- Job: closes the pocket under a pool robot's tub and keeps two sintered steel ballast blocks dry for the robot's life. It is never opened.
- Datum: the tub's flat ABS underside, at the pocket's centre.
- Pocket mouth: 44.3 x 109.3 mm.
- Blocks: 43 x 54 x 31 mm, 0.5 kg each, side by side along the pocket. Their undersides must lie 1.5 mm inside the datum plane. The pocket's roof leaves 0.3 mm above them.
- Room: neighbours leave 26 mm from the centre across the pocket and 61 mm along it. The pool floor is 17 mm below.
- Loads: 10 N from the blocks in air; 30 kPa from outside at 3 m depth.
- Water: chlorinated, 5 to 35 °C.
- Quantity: 30,000 a year.

The lid must seal for good against an ABS tub, so I mould it in ABS and weld it ultrasonically. Its 50 x 115 mm plate leaves about 2.8 mm of land around the pocket for the weld. A flat land would melt in patches and not seal reliably, so an energy director runs along its middle: an unbroken ridge, 0.5 mm high and 1 mm wide at its root. Its narrow crest melts first, all the way round, and the weld melts the rest down.

The plate is 2 mm thick. At 30 kPa, a strip spanning the 44.3 mm mouth sees 0.03 x 44.3²/8 = 7.4 N mm per mm of width, or 11 MPa. Left free, it would bow about 1 mm, so the plate itself stays clear of the blocks 1.5 mm above. The ribs already touch them: at depth they lift the blocks' inner ends by up to 0.3 mm, until the pocket's roof stops the blocks and they prop the lid.

A raised rim, 1.5 mm high, sets the blocks' height and centres the lid. It measures 43.9 x 108.9 mm at its root, 0.2 mm inside the mouth on each side, and its outer face leans by 10 degrees as a lead-in. The blocks' outer edges rest on this rim. Two cross ribs, 16 mm apart, carry their inner ends. Everything draws straight out of a two-part mould.

CAD program (build123d, mm):

```python
"""Ballast lid. Its plate lies under z = 0, the tub's underside; its rim and ribs stand above and carry the blocks. The low ridge round the rim is the energy director, drawn as moulded"""

import math
from build123d import *

DRAFT = 1.5
FLOOR_Z = 17
BALLAST = (43, 54, 31)
BALLAST_R = 4
BALLAST_Z = 18.5
LID_RIM = 3.5
LID_T = 2
RIDGE_OUT = 2.1  # from the blocks' outline to the middle of the weld land
RIDGE_W = 1
RIDGE_H = 0.5


def tan(degrees):
    return math.tan(math.radians(degrees))


def box(x0, x1, y0, y1):
    return [(x0, y0), (x1, y0), (x1, y1), (x0, y1)]


def about(x, y, length, width):
    return box(x - length / 2, x + length / 2, y - width / 2, y + width / 2)


def outline(points, radius=0, z=0, inset=0):
    """A closed outline at height z through the points, set in by inset, with rounded corners."""
    radii = list(radius) if isinstance(radius, (list, tuple)) else [radius] * len(points)
    spots = [Vector(*p, z) for p in points]
    if sum(a.cross(b).Z for a, b in zip(spots, spots[1:] + spots[:1])) < 0:
        spots, radii = spots[::-1], radii[::-1]
    turns = []
    for before, spot, after, r in zip(spots[-1:] + spots, spots, spots[1:] + spots[:1], radii):
        a, b = (before - spot).normalized(), (after - spot).normalized()
        half, convex, middle = math.radians(a.get_angle(b)) / 2, math.copysign(1, b.cross(a).Z), (a + b).normalized()
        spot, r = spot + middle * (convex * inset / math.sin(half)), r and max(r - convex * inset, 0.3)
        turns.append((spot + a * (r / math.tan(half)), spot + middle * (r / math.sin(half) - r), spot + b * (r / math.tan(half)), r))
    edges = []
    for (start, middle, end, r), following in zip(turns, turns[1:] + turns[:1]):
        edges += [Edge.make_three_point_arc(start, middle, end)] if r else []
        edges.append(Edge.make_line(end, following[0]))
    return Wire(edges)


def stack(*outlines):
    """A ruled loft through the outlines, whose flat sides are true planes."""
    loft = Solid.make_loft(list(outlines), ruled=True)
    flat = [face for face in loft.faces() if face.geom_type == GeomType.BSPLINE and face.is_planar]
    return Solid(Shell([Face(face.outer_wire()) if face in flat else face for face in loft.faces()])).fix() if flat else loft


def prism(points, z0, z1, radius=0, draft=DRAFT, inset=0):
    """The outline at z0, drawn to z1; it narrows on the way by the draft."""
    return stack(outline(points, radius, z0, inset), outline(points, radius, z1, inset + abs(z1 - z0) * tan(draft)))


def ballast_plan(more, z0, z1, draft):
    """The outline round both ballast blocks, set out by more."""
    return prism(about(0, 0, BALLAST[0], 2 * BALLAST[1]), z0, z1, BALLAST_R, draft, -more)


high = BALLAST_Z - FLOOR_Z
with BuildPart() as lid:
    add([ballast_plan(LID_RIM, 0, -LID_T, 3), ballast_plan(0.45, 0, high, 10)])
    add(ballast_plan(-1.3, 0, high, -3), mode=Mode.SUBTRACT)
    add([prism(about(0, y, BALLAST[0] - 1, 1.3), 0, high, draft=3) for y in (-8, 8)])
    # energy director; its slopes leave a crest 0.1 wide
    add(ballast_plan(RIDGE_OUT + RIDGE_W / 2, 0, RIDGE_H, 42) - ballast_plan(RIDGE_OUT - RIDGE_W / 2, 0, RIDGE_H, -42))

result = lid.part
```
